A cast cover closes a robot's outer arm along a flat, egg-shaped seam, and the joint must keep out hose jets. In plan the seam's edge is an arc of 97 mm radius round the elbow axis and one of 66 mm round the spindle axis, 375 mm away, joined by tangents. The frame's wall is about 6 mm wide and the cover's about 4. Machined bosses hold the two rims 2 mm apart, and only four M4 screws, well inside the seam, pull the cover down. Two 4 mm pins cross the joint 212 mm from the elbow axis and 71 mm to either side. The cover comes off for service; 400 a year.

Four screws far from the rim can't squeeze solid rubber evenly along 1.26 m of seam, so I use soft closed-cell foam. At 3 mm thick it is pressed to the 2 mm gap, a third of its height, which takes up the unevenness of both rims. The bosses set that squeeze, not the fitter's hand.

The strip is 4.5 mm wide and starts 0.5 mm inside the seam's edge, so that it covers most of the cover's narrow rim. It is laser cut from sheet in one piece, with no joint to leak and no tool to pay for. An adhesive back holds it on the frame while the cover is lowered.

Round each pin the strip widens inward to an ear, 12 mm across with a 4.2 mm hole; the pins also place the gasket while it is stuck down. The ears stay about 3 mm inside the seam's edge.

The part in build123d (millimetres):

```python
"""Cover gasket."""

import math
from build123d import *

OUTER_L = 375


def polar(r, angle):
    return r * math.cos(math.radians(angle)), r * math.sin(math.radians(angle))


def pair(*points):
    """Each point and its twin on the other side of the x axis."""
    return [(x, side * y) for x, y in points for side in (1, -1)]


NOSE_R = 66
TAIL_R = 97
COVER_FOAM = 3
at_quill = lambda points: [(OUTER_L + x, y) for x, y in points]
RIM_PINS = pair((212, 71))
RIM_BOSS_R = 6


def egg(inset):
    """The seam's outline in plan."""
    lean, a, b = math.degrees(math.asin((TAIL_R - NOSE_R) / OUTER_L)), TAIL_R - inset, NOSE_R - inset
    (x1, y1), (x2, y2) = polar(a, 90 - lean), at_quill([polar(b, 90 - lean)])[0]
    return Wire([Edge.make_line((x1, y1), (x2, y2)), Edge.make_three_point_arc((x2, y2), (OUTER_L + b, 0), (x2, -y2)), Edge.make_line((x2, -y2), (x1, -y1)), Edge.make_three_point_arc((x1, -y1), (-a, 0), (x1, y1))])


with BuildPart() as gasket:
    with BuildSketch():
        add(Face(egg(0.5), [egg(5)]))
        with Locations(*RIM_PINS):
            Circle(RIM_BOSS_R)
            Circle(2.1, mode=Mode.SUBTRACT)
    extrude(amount=COVER_FOAM)

result = gasket.part
```
